Output gear and shaft of a waterproof servo. Heights are from the underside of its teeth.

- Driven by a 12-tooth pinion, module 0.7, 20°, shift +0.3, 16.1 mm centres, 2.83:1, teeth 0.1 to 6.7; above them, on the same axis, a 22.5 mm wheel, 6.7 to 10.2
- Housing 25.3 mm wide inside
- Lower bearing 8 x 16 x 5, fixed on a post inside the gear, −1 to 4
- Upper bearing 8 x 14 x 4, fixed in the roof, 10.7 to 14.7; O-ring 7.8 x 1.2 runs on the shaft up to 16.3
- Arm: 15-tooth giant-scale spline, 8 mm, top at 23.8; M3 screw, 8 deep
- Sensor: keyed hexagonal coupler, 5 across flats, 3 long, top at 7.3; 3 mm shaft to 7.6
- Two roof lugs, radius 7.2 to 13.6, from 7.0 up, must stop it 95° each way, centred with the coupler's cut corner away from the pinion
- 3.7 N m; 118 N sideways, 2 mm below the top
- Water and mud outside; 20,000 a year

Gear, shaft, spline, stop and keyed socket are wanted in one piece. A hob cannot make the stop or the socket, so I mould it from 420 stainless powder. It is then tapped, hardened to 46 HRC, ground where bearings and O-ring run, and blackened.

The wheel has 34 teeth and a 24.78 mm tip diameter, which nearly fills the housing. Its roots have a 0.25 mm radius. The lower bearing fits up inside it, level with the mesh, and leaves 2.8 mm of rim below the roots.

The journal is 7.985 mm and slides in the upper bearing. The spline's tips are 7.9 mm, so that bearing passes over them.

The stop is a dog, 2.6 mm wide and 4.3 mm high, at 7.2 to 10.4 mm radius. It overlaps the lugs by 3.3 mm and takes 3.7 N m / 8.8 mm = 420 N.

The screw hole is blind. 2.5 mm of steel separates it from the sensor's bore, so no water gets through.

The model, in CadQuery:

```python
"""Output gear."""

from math import acos, cos, hypot, radians, sin, tan
import cadquery as cq


class Teeth:
    def __init__(self, module, count, shift, tip, angle=20, backlash=0.02, root_r=0):
        self.module, self.count, self.shift, self.tip = module, count, shift, tip
        self.angle, self.backlash, self.root_r = angle, backlash, root_r


class Bearing:
    def __init__(self, d, t, ring, relief):
        self.d, self.t, self.ring, self.relief = d, t, ring, relief


DRAFT = 0.5
LEAD_IN = 0.3
OUTPUT_WHEEL = Teeth(0.7, 34, -0.3, 24.78, 20, 0.03, 0.25)
SPLINE = Teeth(0.5, 15, 0.3, 7.9, 37.5, 0.4)
GEAR_CHAMFER = 0.2
OUTPUT_T = 6
OUTPUT_L = 23.8
SHOULDER_D, SHOULDER_H, SHOULDER_R, SPLINE_L, SPLINE_CHAMFER = 9.2, 10.5, 0.5, 7, 0.4
ARM_SCREW_D, ARM_THREAD_L, ARM_DRILL_D, ARM_DRILL_L, ARM_SINK_D = 3, 8, 2.5, 10.5, 4.3
BEARING_BORE = 8
LOW_BEARING = Bearing(16, 5, 10, 14.4)
BEARING_SLIP = 0.015
RELIEF_H = 0.3
JOURNAL_D, GEAR_SEAT_D = BEARING_BORE - BEARING_SLIP, LOW_BEARING.d + BEARING_SLIP
SKIRT_D, SKIRT_H = 20, 1
GEAR_SEAT_TOP = LOW_BEARING.t - SKIRT_H
SOCKET_AF, SOCKET_KEY, SOCKET_H, SOCKET_CORE_D, SOCKET_CORE_H = 5, 2.2, 7.3, 4.2, 10
DOG_R, DOG_W, DOG_H, DOG_ROOT_R = (7.2, 10.4), 2.6, 4.3, 0.3


def lean(height, angle):
    """How far a drafted wall moves over its height."""
    return height * tan(radians(angle))


def polar(radius, angle):
    return radius * cos(angle), radius * sin(angle)


def tooth_gaps(teeth, height):
    """The involute gaps between the teeth; a tooth is left on +x."""
    m, z, alpha = teeth.module, teeth.count, radians(teeth.angle)
    base, root, tip = m * z / 2 * cos(alpha), m * (z / 2 + teeth.shift - 1.25), teeth.tip / 2 + 0.02
    thickness = m * (radians(90) + 2 * teeth.shift * tan(alpha)) - teeth.backlash
    start, pitch = max(base, root), radians(360 / z)
    radii = [start + (tip - start) * (k / 4) ** 1.5 for k in range(5)]
    flank = [(r, thickness / (m * z) + tan(alpha) - alpha - tan(acos(base / r)) + acos(base / r)) for r in radii]
    foot, crest = flank[0][1], flank[-1][1]

    gap = cq.Workplane("XY").moveTo(*polar(root, foot))
    if start > root:
        gap = gap.lineTo(*polar(start, foot))
    gap = (
        gap.spline([polar(r, half) for r, half in flank])
        .lineTo(*polar(tip + m, pitch / 2))
        .lineTo(*polar(tip, pitch - crest))
        .spline([polar(r, pitch - half) for r, half in reversed(flank)])
    )
    if start > root:
        gap = gap.lineTo(*polar(root, pitch - foot))
    gap = gap.threePointArc(polar(root, pitch / 2), polar(root, foot)).close().extrude(height)
    if teeth.root_r:
        gap = (
            gap.edges("|Z")
            .filter(lambda e: hypot(e.Center().x, e.Center().y) < root + 0.01)
            .fillet(teeth.root_r)
        )
    return cq.Workplane("XY").polarArray(0, 0, 360, z).eachpoint(lambda loc: gap.val().moved(loc))


def turned(points):
    """A solid turned about z from an outline through (diameter, z) points."""
    return cq.Workplane("XZ").polyline([(d / 2, z) for d, z in points]).close().revolve(360, (0, 0, 0), (0, 1, 0))


def keyed_hexagon():
    """The coupler's socket; the corner that is cut off points to the dog."""
    corner = cq.Workplane("XY", origin=(-SOCKET_KEY - SOCKET_AF, 0, 0)).box(
        SOCKET_AF, 2 * SOCKET_AF, SOCKET_H, centered=(False, True, False)
    )
    return cq.Workplane("XY").polygon(6, SOCKET_AF / cos(radians(30))).extrude(SOCKET_H).cut(corner)


OUTPUT_BLANK = [(0, -SKIRT_H), (SKIRT_D - 2 * GEAR_CHAMFER, -SKIRT_H), (SKIRT_D, 0), (OUTPUT_WHEEL.tip, 0), (OUTPUT_WHEEL.tip, OUTPUT_T - GEAR_CHAMFER),
                (OUTPUT_WHEEL.tip - 2 * GEAR_CHAMFER, OUTPUT_T), (SHOULDER_D, OUTPUT_T), (SHOULDER_D, SHOULDER_H), (JOURNAL_D, SHOULDER_H),
                (JOURNAL_D, OUTPUT_L - SPLINE_L - LEAD_IN), (SPLINE.tip, OUTPUT_L - SPLINE_L), (SPLINE.tip, OUTPUT_L - SPLINE_CHAMFER),
                (SPLINE.tip - 2 * SPLINE_CHAMFER, OUTPUT_L), (0, OUTPUT_L)]

seat, cone = GEAR_SEAT_D, lean(ARM_DRILL_D / 2, 31)
gear = (
    turned(OUTPUT_BLANK)
    .edges(cq.selectors.BoxSelector(
        (-SHOULDER_D, -SHOULDER_D, OUTPUT_T - 0.1), (SHOULDER_D, SHOULDER_D, OUTPUT_T + 0.1), boundingbox=True
    ))
    .fillet(SHOULDER_R)
    .cut(tooth_gaps(OUTPUT_WHEEL, OUTPUT_T))
    .cut(tooth_gaps(SPLINE, SPLINE_L).translate((0, 0, OUTPUT_L - SPLINE_L)))
)

# Blind, countersunk hole of the arm screw.
hole = [(0, OUTPUT_L), (ARM_SINK_D, OUTPUT_L), (ARM_SCREW_D, OUTPUT_L - (ARM_SINK_D - ARM_SCREW_D) / 2), (ARM_SCREW_D, OUTPUT_L - ARM_THREAD_L),
        (ARM_DRILL_D, OUTPUT_L - ARM_THREAD_L), (ARM_DRILL_D, OUTPUT_L - ARM_DRILL_L), (0, OUTPUT_L - ARM_DRILL_L - cone)]
gear = gear.cut(turned(hole))

# Seat of the lower bearing, and the coupler's socket
floor = GEAR_SEAT_TOP + RELIEF_H
recess = [(0, -SKIRT_H), (seat + 2 * LEAD_IN, -SKIRT_H), (seat, LEAD_IN - SKIRT_H), (seat, GEAR_SEAT_TOP), (LOW_BEARING.relief, GEAR_SEAT_TOP),
          (LOW_BEARING.relief, floor), (SOCKET_CORE_D + 0.1, floor), (SOCKET_CORE_D, SOCKET_CORE_H), (0, SOCKET_CORE_H)]
gear = gear.cut(turned(recess)).cut(keyed_hexagon())

# The dog that ends the travel
dog = (
    cq.Workplane("XY", origin=(-sum(DOG_R) / 2, 0, OUTPUT_T))
    .placeSketch(cq.Sketch().rect(DOG_R[1] - DOG_R[0], DOG_W).vertices().fillet(DOG_ROOT_R))
    .extrude(DOG_H, taper=DRAFT)
)
gear = (
    gear.union(dog)
    .edges(cq.selectors.BoxSelector(
        (-DOG_R[1] - 0.1, -DOG_W / 2 - 0.1, OUTPUT_T - 0.1),
        (-DOG_R[0] + 0.1, DOG_W / 2 + 0.1, OUTPUT_T + 0.1),
        boundingbox=True,
    ))
    .fillet(DOG_ROOT_R)
)

result = gear
```
